- Holds the rear swivel caster of an 84 kg floor-cleaning robot under its chassis plate.
- Datum: centre of the caster's top face. x runs across, y along the robot.
- Caster: plate 64 x 64 mm, 3 mm thick, with four 6.6 mm holes on a 48 mm square for M6 screws, driven from below.
- Chassis: a 4 mm steel plate, its underside 80 mm above the datum. Two slots, 4.2 mm wide and 14.2 mm long in y, lie at x = ±47 mm. The part is permanently joined there.
- Once joined, nobody can reach a spanner in from above.
- Load: 450 N upward when the drive wheels hang free over a sill. The caster trails by 24 mm in any direction, which adds 11 Nm.
- Dry indoor floors, with dust.
- 1,500 a year.

The part bridges 80 mm and offers a flat seat to a 64 mm plate. A U of 4 mm mild steel does both with two bends. Its web is 70 mm long and keeps 82 mm flat between the bend radii.

The legs stand on the slots' lines, and each has a tab 14 mm long and 3 mm high. The tabs locate the part for welding and stay below the plate's upper face.

With the caster trailing sideways, one leg takes 225 + 11,000 / 94 = 342 N. The screws are 23 mm from the leg's middle, so the web bends with 7.9 Nm. Across the row of holes 52.6 mm of width remains, and the stress is about 56 MPa, against 235 MPa yield.

The four holes are 8.7 mm, for self-clinching M6 nuts, since no spanner gets in later. Powder coat follows welding.

CAD program (build123d, mm):

```python
"""Tail pedestal."""

from build123d import *

SIDES = (1, -1)


def corners(w, h, at=(0, 0)):
    return [(at[0] + sx * w / 2, at[1] + sy * h / 2) for sx, sy in ((1, 1), (-1, 1), (-1, -1), (1, -1))]


BASE_TOP = 183  # underside of the chassis, above the floor
CHASSIS_T = 4
TAB = 14
TAB_HIGH = 3
CLINCH_HOLE = {4: 5.4, 6: 8.7}
TAIL_CASTER_CLEAR = 3  # it touches only at ramps and sills
CASTER_HIGH = 100
CASTER_PITCH = 48
CUT = Mode.SUBTRACT


def block(x, y, z, mode=Mode.ADD):
    """A box between the limits x, y and z."""
    with Locations([(sum(x) / 2, sum(y) / 2, sum(z) / 2)]):
        Box(*(abs(b - a) for a, b in (x, y, z)), mode=mode)


def rods(points, d, z0, z1, mode=Mode.ADD):
    """Cylinders along z at the points."""
    with Locations([(x, y, (z0 + z1) / 2) for x, y in points]):
        Cylinder(d / 2, abs(z1 - z0), mode=mode)


def outline(points, r=0):
    """A polygon; a point's third number, or else r, rounds its corner."""
    with BuildSketch() as sketch:
        Polygon(*[p[:2] for p in points], align=None)
        for p in points:
            if radius := p[2] if len(p) > 2 else r:
                fillet(sketch.vertices().sort_by_distance((*p[:2], 0))[0], radius)
    return sketch.sketch


def prism(sketch, z0, z1, mode=Mode.ADD, taper=0, on=Plane.XY):
    """Extrudes a sketch from z0 to z1 of a plane; with a taper it narrows on the way."""
    extrude(on.offset(z0) * sketch, amount=z1 - z0, dir=on.z_dir, taper=taper, mode=mode)


def folded(points, t):
    """The section of a strip that is bent along a line through its middle."""
    points = [Vector(p) for p in points]
    ways = [(b - a).normalized() for a, b in zip(points, points[1:])]
    faces = {1: [], -1: []}
    for p, before, after in zip(points, ways[:1] + ways, ways + ways[-1:]):
        turn = before.cross(after).Z
        mitre = (before + after).rotate(Axis.Z, 90) / (1 + before.dot(after)) * t / 2
        for s in SIDES:
            faces[s].append((*tuple(p + mitre * s)[:2], 0 if abs(turn) < 1e-6 else t if turn * s > 0 else 2 * t))
    return outline(faces[-1] + faces[1][::-1])


PEDESTAL_HALF = 47
high = BASE_TOP - CASTER_HIGH - TAIL_CASTER_CLEAR

half, mid = PEDESTAL_HALF, CHASSIS_T / 2
with BuildPart() as piece:
    prism(folded([(-half, high), (-half, mid), (half, mid), (half, high)], CHASSIS_T), -35, 35, on=Plane.XZ)
    for s in SIDES:
        block((s * half - mid, s * half + mid), (-TAB / 2, TAB / 2), (high, high + TAB_HIGH))
    rods(corners(CASTER_PITCH, CASTER_PITCH), CLINCH_HOLE[6], -1, 10, CUT)

result = piece.part
```
